The mooring shackle of a buoy rocks on its pin with every wave, for years. At present the pin would grind away the lug that is welded to the keel. I want a lining there that takes the wear and can be changed on the quay with hand tools.

- Lug: mild steel, 25 mm thick, bored to 40 mm, with a small chamfer on one side.
- Shackle: 22 mm hardened pin. Its ears stand 31 mm apart, one on each side of the lug.
- Datum: the bore's axis and one face of the lug.

The pull reaches 6.4 kN, and the pin swings up to 30 degrees each way in service. Sea water and sand get in, and nobody greases it. Zinc anodes on the keel protect the steel nearby. One a buoy, 30 a year.

Sand, sea water and no grease rule out a soft or lubricated lining. I choose wear steel of 450 HB, turned from bar that is sold hard, so no heat treatment distorts it afterwards. Being steel, it shares the protection of the keel's anodes.

The bush is 25 mm long, flush with the lug. The shackle's ears, 3 mm away on each side, keep it from working out, so it needs no collar.

The bore is 22.5 mm for the 22 mm pin. At 6.4 kN the pressure is 6,400 / (22 × 25) = 12 MPa, low for hard steel. The wall is 8.8 mm. It can lose 5 mm before it is changed, and 3.8 mm still shields the lug.

The outside is 40.06 mm, a press fit of 0.06 mm. Over the first 2 mm it tapers down by 1 mm in diameter, which starts it straight when a bolt draws it into the lug. The same bolt draws it out.

The model, in build123d:

```python
"""Mooring bush. Drawn into the lug, and out again, with a bolt. The shackle's ears shut it in, and the keel's anodes guard it."""

from build123d import *

LUG_T = 25
SHACKLE_PIN = 22
LUG_BORE = 40
WEAR_BORE = SHACKLE_PIN + 0.5
WEAR_GRIP = 0.06


def turned(*profile, axis=Axis.Z):
    """A round body from its half section in the XZ plane."""
    with BuildPart() as p:
        with BuildSketch(Plane.XZ):
            Polygon(*profile, align=None)
        revolve(axis=axis)
    return p.part


WEAR_R = (LUG_BORE + WEAR_GRIP) / 2
WEAR_SECTION = [(WEAR_BORE / 2, 0), (WEAR_R - 0.5, 0), (WEAR_R, 2), (WEAR_R, LUG_T), (WEAR_BORE / 2, LUG_T)]

result = turned(*WEAR_SECTION)
```
